Under the vacuum paddle of a wafer robot's hand, a spring-loaded PTFE plunger stands still on the wrist's axis and presses upward with 6.7 N, and this part is the face that turns against it and passes the suction on to the paddle. It lies in a round recess in the hand's mount, 24.06 mm across and 1.9 mm deep from the mount's top, with a 21.5 mm opening below through which the plunger reaches it; the plunger's ring is 7 mm outside and 3.2 mm inside. The paddle is screwed down flat on the mount, with a 2.5 mm air hole on the axis in a flat strip 8.7 mm wide, and that joint must hold 80 kPa of vacuum; 200 a year.

Two seals meet here: a rubbing one below, a still one above. A plain disc serves both. It is 24 mm across, so its rim rests on the mount's ledge, and 1.9 mm thick, so it ends flush and the paddle traps it without a screw.

303 stainless gives the PTFE a hard face that won't rust or shed a coating. The underside is left flat and unbroken except for a 1.8 mm hole on the axis, which lies inside the plunger's ring.

The top has a groove for a 5 x 1 O-ring, 1.5 mm wide and 0.8 mm deep. That squeezes the cord by 20%, keeps the ring within the 8.7 mm strip, and leaves 1.1 mm of metal beneath.

The disc is turned from bar, sealing face first, and parted off; the groove is then milled in the other side.

The model, in CadQuery:

```python
"""Seal seat. The wrist's plunger runs on its underside; an O-ring seals it to the paddle."""

import cadquery as cq

EDGE = 0.3                            # broken edges
SEAL_WAY_R = 0.9
SEAT_R, SEAT_T, SEAT_RING, SEAT_GROOVE = 12, 1.9, (5, 1), (1.5, 0.8)      # the wrist's turning face; its O-ring, and that groove's width and depth


r, (width, depth) = sum(SEAT_RING) / 2, SEAT_GROOVE

seat = (
    cq.Workplane("XY")
    .circle(SEAT_R)
    .circle(SEAL_WAY_R)
    .extrude(SEAT_T)
    .faces("<Z")
    .edges(cq.selectors.RadiusNthSelector(-1))
    .chamfer(EDGE)
)
groove = (
    cq.Workplane("XY", origin=(0, 0, SEAT_T - depth))
    .circle(r + width / 2)
    .circle(r - width / 2)
    .extrude(depth)
)

result = seat.cut(groove)
```
